Six of these per axis, 1,200 a year, hold a cable tray beside a steel beam. Measure outward from the beam's side face and downward from the tray's underside.

The tray is 2.5 mm sheet and lies flat from 9 to 115 mm out. Two M4 countersunk screws, 8 mm long, come down through it at 32 and 92 mm out. Their heads must pull on the tray, not on what lies below it. The beam has two M6 threads, 26 mm apart along its length and 40 mm down; its lower edge is 91.5 mm down. Tray, chain and cables put about 45 N on each support, centred 62 mm out. Indoor use.

This is a small angle, so laser-cut and bent S235 sheet does it in one piece. One leg lies under the tray and reaches 111 mm out, 19 mm past the outer screw. The other hangs 60 mm down the beam's side, which puts the two M6 screws below the tray, where a key reaches them.

Strength doesn't set the thickness: 45 N at 62 mm is 2.8 N m, only 13 MPa in a section 50 × 5 mm. The threads do. The M4 holes are tapped straight into the sheet, with a 6 mm countersink at their mouths so that the screw heads bear on the tray alone. That takes 1 mm, and 5 mm sheet keeps 4 mm of thread, one screw diameter. The bend has a 5 mm inside radius, equal to the thickness. The beam holes are 6.6 mm, which leaves a little room to line up the trays.

The model, in FreeCAD:

```python
"""Drag chain tray bracket. The origin is the corner between the beam's side and the tray's underside."""

import math

import FreeCAD as App
import Part
from FreeCAD import Vector

CLEAR = {4: 4.5, 5: 5.5, 6: 6.6, 8: 9}
BEAM = 200
CHAIN_X = -162
TRAY_HOLE_X = 30
BRACKET_W, BRACKET_T, BRACKET_L, BRACKET_H, BRACKET_HOLES, BRACKET_HOLE_Z = 50, 5, 111, 60, 26, 40
BRACKET_MOUTH = 6  # countersink on the tray screws' threads, so that their heads bear on the tray alone
SIDES = (-1, 1)


def point(x, z):
    return Vector(x, -BRACKET_W / 2, z)


def bend(radius, start, end):
    """An arc of the bend, whose inside and outside share one centre."""
    middle = -2 * BRACKET_T + radius * math.sqrt(0.5)
    return Part.Arc(start, point(middle, middle), end).toShape()


top = [point(-2 * BRACKET_T, 0), point(-BRACKET_L, 0), point(-BRACKET_L, -BRACKET_T), point(-2 * BRACKET_T, -BRACKET_T)]
leg = [point(-BRACKET_T, -2 * BRACKET_T), point(-BRACKET_T, -BRACKET_H), point(0, -BRACKET_H), point(0, -2 * BRACKET_T)]
side = Part.Wire(
    Part.makePolygon(top).Edges
    + [bend(BRACKET_T, top[-1], leg[0])]
    + Part.makePolygon(leg).Edges
    + [bend(2 * BRACKET_T, leg[-1], top[0])]
)
bracket = Part.Face(side).extrude(Vector(0, BRACKET_W, 0))

down = Vector(0, 0, -1)
for way in SIDES:
    place = Vector(CHAIN_X + BEAM / 2 + way * TRAY_HOLE_X, 0, 0)
    bracket = bracket.cut(Part.makeCylinder(4 / 2, 2 * BRACKET_T, place, down))
    bracket = bracket.cut(Part.makeCone(BRACKET_MOUTH / 2, 4 / 2, (BRACKET_MOUTH - 4) / 2, place, down))
for way in SIDES:
    place = Vector(0, way * BRACKET_HOLES / 2, -BRACKET_HOLE_Z)
    bracket = bracket.cut(Part.makeCylinder(CLEAR[6] / 2, 2 * BRACKET_T, place, Vector(-1, 0, 0)))

result = bracket
Part.show(result)
```
